This panel closes the back of a glazing robot's hood. Behind it are fuses and 24 V studs that a 12 mm finger must not reach, and two 95 Ah batteries that need at least 40 cm² of vent, placed high.

It meets the rear edges of two bent steel bands, each 2 mm thick. Their inside faces run, with y from the machine's middle and z from its underside, from (240, 82) up to (240, 446), then to (192, 544) and (133, 629), and level across the top; the bends have an inside radius of 8 mm. A charging inlet with a 48 mm bezel sits below, at y 68, z 50, and must stay open. The panel comes off with the bands for service and is handled by its edges, outdoors. We need 80 a year.

A flat sheet does this job, because the bands already give it a stiff rim along the sides and top. I use 2 mm mild steel, laser-cut and painted, with no bends.

The outline follows the bands' inside line, set out by 1 mm. The panel's edge then lies halfway across the bands' thickness and leaves a small step outside for a weld. The upper corners are rounded to follow the bends. The lower edge comes to z 81, and the inlet's bezel ends at z 74, so there are 7 mm between them.

Five level slots of 160 x 6 mm, 16 mm apart and centred at z 520, make the vent. Together they open about 48 cm², and 6 mm keeps a 12 mm finger out. They sit near the top because battery gas rises. The outline and the slots are rounded to 0.3 mm, since this panel is lifted by hand.

CAD program (FreeCAD, mm):

```python
"""Rear panel, drawn flat: x is the machine's y, y its height z from the underside, and the thickness runs along z, toward the rear."""

import FreeCAD as App
import Part
from FreeCAD import Vector

EDGE_BREAK = 0.3  # the round on the cut edges, which a hand meets
DECK = 80
BAND_T = 2
BAND_R = 8
BAND_TOP = 629
BAND_LINE = [(-240, 82), (-240, 446), (-192, 544), (-133, BAND_TOP), (0, BAND_TOP)]  # inside face, (y, z)


def break_edges(shape):
    """Rounds off the edges of the two end faces along z."""
    return shape.makeFillet(EDGE_BREAK, [e for e in shape.Edges if e.BoundBox.ZLength < BAND_T / 2])


def slot(y, length, width):
    """A cutter for a slot along x, centred at this y, through the panel."""
    r = width / 2
    x = length / 2 - r
    z = -1
    a, b = Vector(-x, y - r, z), Vector(x, y - r, z)
    c, d = Vector(x, y + r, z), Vector(-x, y + r, z)
    wire = Part.Wire([
        Part.LineSegment(a, b).toShape(),
        Part.Arc(b, Vector(x + r, y, z), c).toShape(),
        Part.LineSegment(c, d).toShape(),
        Part.Arc(d, Vector(-x - r, y, z), a).toShape(),
    ])
    return Part.Face(wire).extrude(Vector(0, 0, BAND_T + 2))


half = BAND_LINE[:-1]
points = [Vector(-y, z, 0) for y, z in half] + [Vector(y, z, 0) for y, z in half[::-1]]
flat = Part.Face(Part.makePolygon(points + points[:1]))
flat = flat.makeOffset2D(BAND_T / 2, join=2)  # sharp corners
panel = flat.extrude(Vector(0, 0, BAND_T))

corners = [e for e in panel.Edges if e.BoundBox.ZLength > BAND_T / 2 and e.CenterOfMass.y > 2 * DECK]
panel = panel.makeFillet(BAND_R + BAND_T / 2, corners)

panel = panel.cut([slot(520 + 16 * i, 160, 6) for i in range(-2, 3)])  # the batteries' vents
panel = break_edges(panel)

result = panel
Part.show(result)
```
